An operator opens the circuit breaker by pressing this red cap with a thumb, at about 30 N. It sits in a square well in the front cover. Take the well's floor as datum: the cover's face is 19 mm above it, and the well is 19.4 mm wide at the floor and 19.8 mm at the face.

A steel stem comes up through the floor. Its last 6 mm is a knurled end of 5 mm diameter, and its tip stands 17.5 mm above the floor at rest. A return spring, 12 mm outside with 0.8 mm wire, stands on the floor round the stem and pushes the cap outward. The stroke is 8.5 mm and ends on the floor. At rest the cap should stand within 2 mm of the cover's face.

The material must be self-extinguishing. 1,500 a year.

Polycarbonate, V0 grade, takes a hard thumb without cracking and is coloured red right through. It is injection moulded.

The cap is 18 mm square with 4 mm corners, which leaves at least 0.7 mm to the well on each side. It is 11.5 mm high. With its skirt 8.5 mm above the floor at rest, the top stands 1 mm proud of the cover, and the skirt itself ends the stroke on the floor.

Inside it is hollow, with walls 2 mm thick and a 2.5 mm top. A boss of 8 mm diameter and 6 mm length grips the stem's knurl in a 5 mm hole. Between boss and the 14 mm square cavity there is room for the 12 mm spring. The upper edge is rounded by 1 mm for the thumb, and the boss's root by 0.8 mm.

The model, in CadQuery:

```python
"""Open button. z runs outward from the skirt's lower edge, which stands 8.5 mm above the well's floor at rest."""

import cadquery as cq

DRAFT = 0.6
BUTTON = 18
BUTTON_SEAT = 9
BUTTON_SOCKET = 6


def drafted(size, height, radius):
    """A moulded block: full size at the bottom, narrower toward the top."""
    outline = cq.Sketch().rect(size, size).vertices().fillet(radius)
    return cq.Workplane("XY").placeSketch(outline).extrude(height, taper=DRAFT)


body = drafted(BUTTON, BUTTON_SEAT + 2.5, 4)
body = body.cut(drafted(BUTTON - 4, BUTTON_SEAT, 2))

# The socket hangs from the seat and narrows downward
socket = (
    cq.Workplane("YX", origin=(0, 0, BUTTON_SEAT))
    .circle(8 / 2)
    .extrude(BUTTON_SOCKET, taper=DRAFT)
)
body = body.union(socket)

# Round the edges at the seat, then the rim of the top
body = body.edges().filter(lambda e: abs(e.Center().z - BUTTON_SEAT) < 1e-4).fillet(0.8)
body = body.faces(">Z").edges().fillet(1)

# Blind bore with a rounded inside corner
bore = cq.Workplane("XY").circle(5 / 2).extrude(BUTTON_SEAT).faces(">Z").edges().fillet(0.3)

result = body.cut(bore)
```
